160 a year are needed of a horizontal bar that closes the gap in a balcony railing. It joins two upright tubes, each 33.7 mm in diameter, whose axes are 1,550 mm apart and parallel where the bar meets them. Someone may lean or fall against the middle with 500 N. When the railing is fitted from above, the bar passes down through a 35 mm slot beside each upright. It is joined permanently and painted with the railing, and it stands in the weather.

Treated as simply supported, the bar bends with 500 N × 1.55 m / 4 = 194 N·m. A tube of 30 × 2 mm has a modulus of 1.16 cm³, so the stress is 168 MPa, within S235. The welded ends lower it further. A diameter of 30 mm also leaves 2.5 mm on each side in the 35 mm slots.

Flat-sawn ends would touch the round uprights only along a line and leave wide gaps to fill. So each end is coped with a 34 mm hole saw, centred to fit a 33.7 mm tube. The bar is first sawn to 1,532 mm, and the cuts remove the middle of each end.

Both copes are made in one jig, because they must lie in the same plane and their distance sets the spacing of the uprights. After that the bar needs only a fillet weld round each end.

The model, in CadQuery:

```python
"""Railing bar."""

import cadquery as cq

RAILING_Y = 775
RAILING_TUBE = (33.7, 3.2)
BAR_TUBE = (30, 2)
COPE_D = 34
COPE_Y = RAILING_Y + (COPE_D - RAILING_TUBE[0]) / 2


def tube_section(d, wall, plane="XY"):
    section = cq.Workplane(plane).circle(d / 2)
    if wall:
        section = section.circle(d / 2 - wall)
    return section


bar = tube_section(*BAR_TUBE).extrude(RAILING_Y - 9, both=True)

# coped to the uprights
copes = (
    cq.Workplane("XZ")
    .pushPoints([(0, s * COPE_Y) for s in (-1, 1)])
    .circle(COPE_D / 2)
    .extrude(BAR_TUBE[0], both=True)
)
bar = bar.cut(copes)

result = bar
```
